- Closes the upper rim of a transfer cart's frame across each cut corner, under the edge of the deck.
- Datum O: the point where the outer faces of the side rail and the end rail would meet at 90°.
- Both rails are box section, 30 mm wide, 40 mm high, 4 mm wall, 6 mm corner radius. Their tops are level and carry the deck plate.
- Each rail's outer edge stops 82 mm from O. Its end is cut 22.5° off square, open, and leans inwards.
- A sheet skirt crosses the corner at 45°, its inner face 57.2 mm from O. Nothing may touch it.
- Load: a person stepping on the deck's corner, 1 kN. Heavy loads stand near the middle.
- Indoors, dusty; the rim should be closed to dirt.
- 160 a year.

The two rails end in open box sections, so the simplest piece that joins and closes them is the same 30 × 40 × 4 box, sawn with the same 22.5° at both ends. Walls then meet walls all round, and the weld seals the rim. A flat strip would leave both tube ends open.

The outer face is 82 × √2 = 116 mm long and the inner face 91 mm. That puts the outer face 58.0 mm from O, 0.8 mm behind the skirt. The top comes level with its neighbours and supports the deck's corner. A weld bead stands 1 to 2 mm proud, so both joints must be ground flush on the outer face, or they touch the skirt, and on top, or the deck rides on them.

Strength decides nothing: 1 kN in the middle gives about 6 MPa. S235 is enough, and there are no holes to drill.

The model, in build123d:

```python
"""Top corner rail. The origin is the middle of the tube, with Z up and the outer face toward -Y; the datum O lies at x = 0, y = -73."""

import math
from build123d import *

RAIL = (30, 40, 4, 6)
RAIL_CUT = 82
TOP_CORNER_L = RAIL_CUT * math.sqrt(2)
MITRE = 22.5
SIDES = (-1, 1)


def polar(radius, angle):
    return radius * math.cos(math.radians(angle)), radius * math.sin(math.radians(angle))


def box_tube(section, length, mitre=0):
    """Box section along X. A mitre leaves the length on the -Y face."""
    width, height, wall, radius = section
    with BuildSketch(Plane.YZ) as sketch:
        RectangleRounded(width, height, radius)
        RectangleRounded(width - 2 * wall, height - 2 * wall, radius - wall, mode=Mode.SUBTRACT)
    extrude(sketch.sketch, amount=length / 2, both=True)
    for side in SIDES if mitre else ():
        way = polar(1, mitre)
        split(bisect_by=Plane((side * length / 2, -width / 2, 0), z_dir=(side * way[0], way[1], 0)), keep=Keep.BOTTOM)


with BuildPart() as rail:
    box_tube(RAIL, TOP_CORNER_L, MITRE)

result = rail.part
```
